Each colour of a fluorescence microscope, and its autofocus, has its own light source, a module 16 mm across and 22 mm long that gives off up to 1 W, and this housing holds it upright under a filter cube. Five stand in a row in every instrument, 3000 a year, at a pitch of 29 mm between tray walls 40.4 mm apart and 4 mm high. The filter cube, 28 x 40 mm, rests 32 mm above the tray with its beam on the housing's centre line; two M3 screws run down from it into the tray, 11.5 mm either side of that line and 16.5 mm ahead, and the module's 2 mm lead, with a plug at its end, leaves its side to the rear, 4 mm above its lower end.

The housing is a block of 28 x 40 x 32 mm, with the filter cube's footprint, so it leaves 1 mm to its neighbour and 0.2 mm to each tray wall. Aluminium 6061-T6 carries the lamp's heat into tray and filter cube, and black anodising keeps stray light down. The block is sawn from bar, then bored and milled.

The lamp's seat is 16.1 mm across, which centres the module and leaves 0.05 mm all round for glue. It is 24 mm deep, so the 22 mm module ends 2 mm below the top and cannot hold the filter cube off its seat.

The two long screws run in open rebates down the front corners, 4.4 x 5.5 mm. Drilled holes of 3.4 mm there would leave only 0.8 mm of wall at the sides.

A slot 4.5 mm wide, through the rear wall and up to the top, takes the lead out to the rear. Its lower edge is 9.75 mm above the foot, well over the tray's wall. With a plain hole the module could not be put in: its lead stands 2 mm out of its side, and the seat leaves only 0.05 mm for it on the way down. Through the slot the lead drops in from above with its plug outside, and black tape over the slot keeps the light in.

CAD program (FreeCAD, mm):

```python
"""LED cube. The origin is the block's centre, 16 mm above the tray; +Y is the rear."""

import FreeCAD as App
import Part
from FreeCAD import Vector

CUBE = (28, 40, 32)
BEAM_D = 16
CUBE_REBATE = (4.4, 5.5)
LED_DEEP = 24


def rebates(top):
    """Down a cube's two front corners, from this height."""
    w, deep = CUBE_REBATE
    x = CUBE[0] / 2 - w
    y = -CUBE[1] / 2
    left = Part.makeBox(10, deep, 50, Vector(-x - 10, y, top - 50))
    right = Part.makeBox(10, deep, 50, Vector(x, y, top - 50))
    return [left, right]


def make_led_cube():
    cube = Part.makeBox(*CUBE, Vector(-CUBE[0] / 2, -CUBE[1] / 2, -CUBE[2] / 2))
    beam = Part.makeCylinder((BEAM_D + 0.1) / 2, LED_DEEP, Vector(0, 0, CUBE[2] / 2 - LED_DEEP))
    lead = Part.makeCylinder(4.5 / 2, CUBE[1] / 2, Vector(0, 0, -4), Vector(0, 1, 0))  # for the lead
    slot = Part.makeBox(4.5, CUBE[1] / 2, CUBE[2] / 2 + 4, Vector(-4.5 / 2, 0, -4))  # the lead drops in from above
    return cube.cut([beam, lead, slot] + rebates(CUBE[2] / 2 + 5)).removeSplitter()


result = make_led_cube()
Part.show(result)
```
